We need a guide for the handling webbing on an underwater camera slider. The webbing is 50 mm wide and 3 mm thick. It lies lengthwise along the top of a flat aluminium beam and must not slide off sideways when divers handle the rig.

The beam is 200 mm wide with a 5 mm top wall. Take the guide's centre on the beam's top as datum: two M5 threads lie on the beam's centreline, 20 mm either side of it. The webbing must lift out upward by hand. Allow for a 100 N sideways pull, sea water and sand. Nothing else stands on this part of the beam. Five are needed a year.

The webbing needs two side walls and an open top. For five a year I mill one block of 6061-T6, 96 x 76 x 18 mm, and anodise it against sea water.

A 52 mm slot runs right through along the beam. It gives the webbing 1 mm each side and lets sand wash out at both ends. The floor is 5 mm thick, with two 5.5 mm holes for M5 button screws. Their heads stand 2.75 mm into the 13 mm deep slot, so 10 mm is left above them for the webbing.

Each wall is 22 mm thick, far more than 100 N needs. The width helps against tipping: 100 N at the top edge gives 1.8 N m, and with the block's edge 48 mm from the screws that is only 38 N of screw tension. The outer corners have a 4 mm radius.

CAD program (build123d, mm):

```python
"""Top shoe."""

from build123d import *

TOP_SHOE_W = 96
TOP_SHOE_L = 76
TOP_SHOE_H = 18
TOP_SHOE_SLOT = 52
TOP_SHOE_BASE = 5
TOP_SHOE_SCREW = 20
CLEAR = {3: 3.4, 4: 4.5, 5: 5.5, 6: 6.6, 8: 8.4, 10: 10.5}
ON, UNDER = (Align.CENTER, Align.CENTER, Align.MIN), (Align.CENTER, Align.CENTER, Align.MAX)
UP = (0, 0, 1)
SIDES = (1, -1)


def at(point, way, x=None):
    """A place whose +Z points along way: the mouth of a hole, or the seat of a screw."""
    return Location(Plane(origin=point, z_dir=way, x_dir=x))


def drill(places, d, depth):
    with Locations(*places):
        Cylinder(d / 2, depth, align=UNDER, mode=Mode.SUBTRACT)


TOP_SHOE_SCREWS = [at((0, s * TOP_SHOE_SCREW, TOP_SHOE_BASE), UP) for s in SIDES]

with BuildPart() as shoe:
    with BuildSketch():
        RectangleRounded(TOP_SHOE_W, TOP_SHOE_L, 4)
    extrude(amount=TOP_SHOE_H)
    with Locations((0, 0, TOP_SHOE_BASE)):
        Box(TOP_SHOE_SLOT, TOP_SHOE_L, TOP_SHOE_H, align=ON, mode=Mode.SUBTRACT)
    drill(TOP_SHOE_SCREWS, CLEAR[5], TOP_SHOE_BASE)

result = shoe.part
```
